- Job: tie together the seven blades of a lamp grille, near the body's outer corner, so that rubble can't bend one alone.
- The blades are 5 mm thick and parallel. Each lies 23.1 mm above the one below, square to its face, and 12.8 mm further back.
- In the rib's plane each blade is about 42 mm deep from its rear edge to its front edge.
- The blades are already held at both ends, by a post and a strap 335 mm apart.
- The rib can only come in from behind.
- It should not stand out noticeably in front of the blades.
- One grille left, one right: 200 ribs a year.

Six loose spacers between seven blades would need a jig and a lot of welding. A comb does the spacing by itself: it is pushed on from behind, and each slot finds its blade.

The comb is laser-cut from 5 mm S235. Five slots, 5.3 mm wide and 40 mm deep, take the inner blades with 0.3 mm of room to push the comb on. The top and bottom blades need no slots, because the comb's ends fit between them and are welded there. The inner blades are welded in their slots too: their rear edges stand about 7 mm clear of the slots' floors, so without a weld a blow from the front would not reach the comb.

The ends need the same room: the gap between the top and bottom blades is 133.8 mm, square to the blades, and a comb of that height would bind in it, however free its slots. So each end stops 0.15 mm short of its blade, and the comb is 133.5 mm high.

Behind the slots a continuous back joins the teeth. It is 24 mm wide along the blades but, as it leans, only 19 mm square across at its narrowest. A blow on one blade goes through it to the others. The outline leans back with the blades, so the slots all have nearly the same depth, 39 to 41 mm, and the front ends about 9 mm behind the blades' front edges.

The teeth between the slots are about 18 mm high. Flat and unhanded, one blank fits either grille.

The part in CadQuery (millimetres):

```python
"""Grille rib. A comb, pushed onto the blades from behind."""

import math
import cadquery as cq

WELD_GAP = 0.3
NOSE_LEAN = 0.5
GRILLE_LOW = (425, 1156)
GRILLE_HIGH = (344, 1309)
GRILLE_FALL = 0.05
BLADES = 7
BLADE_T = 5
GRILLE_RIB = (112, 136, 176)
SIDE = "XZ"


def sin(angle):
    return math.sin(math.radians(angle))


def cos(angle):
    return math.cos(math.radians(angle))


def swung(origin, angle, u, v=0):
    """The point u along and v across a link that leaves origin at angle."""
    return origin[0] + u * cos(angle) - v * sin(angle), origin[1] + u * sin(angle) + v * cos(angle)


def grille_line(corner, x):
    return x, corner[1] - GRILLE_FALL * (x - corner[0])


def blade_place(k):
    """The blades are alike; each lies a step further back."""
    rise = (grille_line(GRILLE_HIGH, GRILLE_LOW[0])[1] - GRILLE_LOW[1] - BLADE_T - 5) / (BLADES - 1) * k + BLADE_T / 2 + 2.5
    return GRILLE_LOW[0] - rise * NOSE_LEAN, GRILLE_LOW[1] + rise * (1 + GRILLE_FALL * NOSE_LEAN)


(back, floor, front), fall = GRILLE_RIB, -math.degrees(math.atan(GRILLE_FALL))
low, high = blade_place(0), blade_place(BLADES - 1)
end = (BLADE_T + WELD_GAP) / 2  # from an outer blade's middle: the comb's ends have the same room as its slots
corners = [swung(at, fall, u, v) for at, u, v in ((low, back, end), (low, front, end), (high, front, -end), (high, back, -end))]
comb = (
    cq.Sketch()
    .polygon(corners + corners[:1])
    .push([swung(blade_place(k), fall, floor + 40) for k in range(1, BLADES - 1)])
    .rect(80, BLADE_T + WELD_GAP, angle=fall, mode="s")
    .reset()
)

result = cq.Workplane(SIDE).placeSketch(comb).extrude(BLADE_T / 2, both=True)
```
